Under the deck of an arbor press's foot, two of these stiffen the base between the ram and the column. Sizes run from the inner face of the front end plate. The ram's 9.81 kN comes down 26 mm back, and the column's flange pulls up 123 to 128 mm back, so bending peaks there and fades toward the column's heel at 244 mm. The rear end plate is at 249 mm. The deck's underside is 47.2 mm above the bench. Each wall starts 20 mm from the centre line, along a slot for shafts, and should end beneath the 9.5 mm thick web of the column. A cross rib, 9.53 mm thick and 25 mm deep, hangs from the deck, centred 126 mm back, with 4 mm weld beads. We need 3,000 a year.

Each wall runs in one piece from end to end, because a joint near the flange would sit at the peak of the bending. Set at 4.5° to the centre line, the pair starts 40 mm apart and nearly meets under the web. That angle makes each wall 249.2 mm long.

Laser-cut S235 plate, 6.35 mm thick, uses almost the full height and stays 0.5 mm clear of the bench. A notch 11 mm wide and 25.5 mm deep straddles the rib, with 4 mm corners cut off for its beads. It leaves 21 mm of wall below, where the foot's nominal bending stress is about 70 MPa.

Behind the notch the bending fades, so the lower edge rises from 140 mm back and leaves a tail 20 mm high.

CAD program (build123d, mm):

```python
"""Slot wall."""

from math import cos, radians, sin
from build123d import *

SHEET, WALL_T, PLATE = 4.76, 6.35, 9.53  # 3/16, 1/4 and 3/8 inch stock
BASE_L = 268
BASE_H = 52
SKIRT_H = BASE_H - SHEET
WALL_SPLAY, WALL_KNEE, WALL_TAIL = 4.5, 140, 20  # the slot walls close in and taper toward the web's heel
RIB_H, NOTCH_W, SNIPE, FIT_UP = 25, 11, 4, 0.5  # the slot walls are notched over the rib and its beads
RAM_X = 36
THROAT = 97
THROAT_X = RAM_X + THROAT
RIB_X = THROAT_X + (SHEET - PLATE) / 2

# Lines the slot, and runs on in one piece under the column to the end plate
length = (BASE_L - 2 * PLATE - WALL_T * sin(radians(WALL_SPLAY))) / cos(radians(WALL_SPLAY))
with BuildPart() as wall:
    with BuildSketch() as outline:
        Polygon((0, FIT_UP), (WALL_KNEE, FIT_UP), (length, SKIRT_H - WALL_TAIL), (length, SKIRT_H), (0, SKIRT_H), align=None)
        with Locations((RIB_X - PLATE / 2, SKIRT_H)):
            RectangleRounded(NOTCH_W, 2 * (RIB_H + FIT_UP), 2 * FIT_UP, mode=Mode.SUBTRACT)
        chamfer(outline.vertices().group_by(Axis.Y)[-1].sort_by(Axis.X)[1:3], SNIPE)
    extrude(amount=WALL_T)

result = wall.part
```
